Between a burner's gas cock and its air intake sits one part that carries the gas nozzle and the air-setting disc. 5,000 are needed a year. Distances are from the intake face, forward into the burner.

- Intake: a bridge with a 16 mm bore, 22 mm long. An M6 set screw comes in from the side at 11 mm. The hose, which turns with this part, may have to point any way.
- Nozzle: M8 x 1, entering 10 mm, its shoulder at 24 mm.
- Air disc and lock ring: both threaded M42 x 2, 12 and 6.5 mm long. The disc must move from the intake face to at least 20 mm behind it, with the ring behind the disc.
- Air flows in round this part, into a mouth of 61 mm.
- Cock: a 20 mm spigot, 16 mm long, sealed by its own ring, and one M4 screw parallel to the axis, 16 mm off it.
- Gas at 2.8 kPa, leak tested at 15 kPa.

Nearly everything here shares one axis, so the part is turned from bar, in free-cutting steel 11SMnPb30 with zinc plating against rust.

The thread M42 x 2 sets the large diameter. Disc travel, disc and ring add up to 20 + 12 + 6.5 = 38.5 mm, so the body is 41 mm long. Its front edge is a 6 mm cone that leads the air into the mouth.

The nose is 15.94 mm across and 24 mm long, which puts the nozzle's face 2 mm beyond the bridge. A groove runs all the way round it at 11 mm, 7 mm wide. The set screw holds in it at any angle, and its burrs stay below the sliding surface.

At the back, a 20 mm socket 17 mm deep takes the spigot, with a tapered lead-in for its seal. A 7 mm passage joins it to the M8 x 1 thread. The M4 thread is 12 mm deep.

CAD program (FreeCAD, mm):

```python
"""Nozzle holder. z = 0 is the face that the cock bears on."""

from math import radians, tan
import FreeCAD as App
import Part
from FreeCAD import Vector

SCREW_D = 4
SCREW_TAP_DEEP = 12
BRIDGE_L = 22
HOLDER_D = 42
HOLDER_L = 41
HOLDER_CONE = 6  # leads the air into the mouth
NOSE_D, NOSE_L, NOSE_GROOVE_D, NOSE_GROOVE_W = 16, 24, 14, 7  # the set screw grips in the groove, whichever way the hose points
JET_D = 8
JET_PITCH = 1
JET_TAP_DEEP = 12
EAR_AT = 16
SPIGOT_D = 20
SOCKET_DEEP = 17
PLAY = 0.06


def turned(*outline):
    """A solid of revolution about Z, from its half section in (radius, z)."""
    points = [Vector(r, 0, z) for r, z in outline]
    face = Part.Face(Part.makePolygon(points + points[:1]))
    return face.revolve(Vector(0, 0, 0), Vector(0, 0, 1), 360)


def sleeve(d, bore, length):
    return turned((bore / 2, 0), (d / 2, 0), (d / 2, length), (bore / 2, length))


def drilled(d, deep):
    """A blind hole from z = 0 down, with the point of a 140 degree drill."""
    return turned((0, 0), (d / 2, 0), (d / 2, -deep), (0, -deep - d / 2 * tan(radians(20))))


def tapped(d, pitch, deep):
    thread = Part.makeCylinder(d / 2, deep, Vector(0, 0, -deep))
    return drilled(d - pitch, deep + 3 * pitch).fuse(thread).removeSplitter()


r, nose, groove, tip = HOLDER_D / 2, (NOSE_D - PLAY) / 2, HOLDER_L + BRIDGE_L / 2, HOLDER_L + NOSE_L
holder = turned((SPIGOT_D / 2 + 0.5, 0), (r - 1.5, 0), (r, 1.5), (r, HOLDER_L - HOLDER_CONE), (r - HOLDER_CONE, HOLDER_L), (nose, HOLDER_L), (nose, tip - 1), (nose - 1, tip),
                (JET_D / 2, tip), (JET_D / 2, tip - JET_TAP_DEEP), ((JET_D - JET_PITCH) / 2, tip - JET_TAP_DEEP),
                ((JET_D - JET_PITCH) / 2, SOCKET_DEEP), (SPIGOT_D / 2, SOCKET_DEEP), (SPIGOT_D / 2, 1.5))
holder = holder.cut(sleeve(NOSE_D, NOSE_GROOVE_D, NOSE_GROOVE_W).translated(Vector(0, 0, groove - NOSE_GROOVE_W / 2)))
screw_hole = tapped(SCREW_D, 0.7, SCREW_TAP_DEEP).rotated(Vector(0, 0, 0), Vector(1, 0, 0), 180)
holder = holder.cut(screw_hole.translated(Vector(-EAR_AT, 0, 0)))

result = holder
Part.show(result)
```
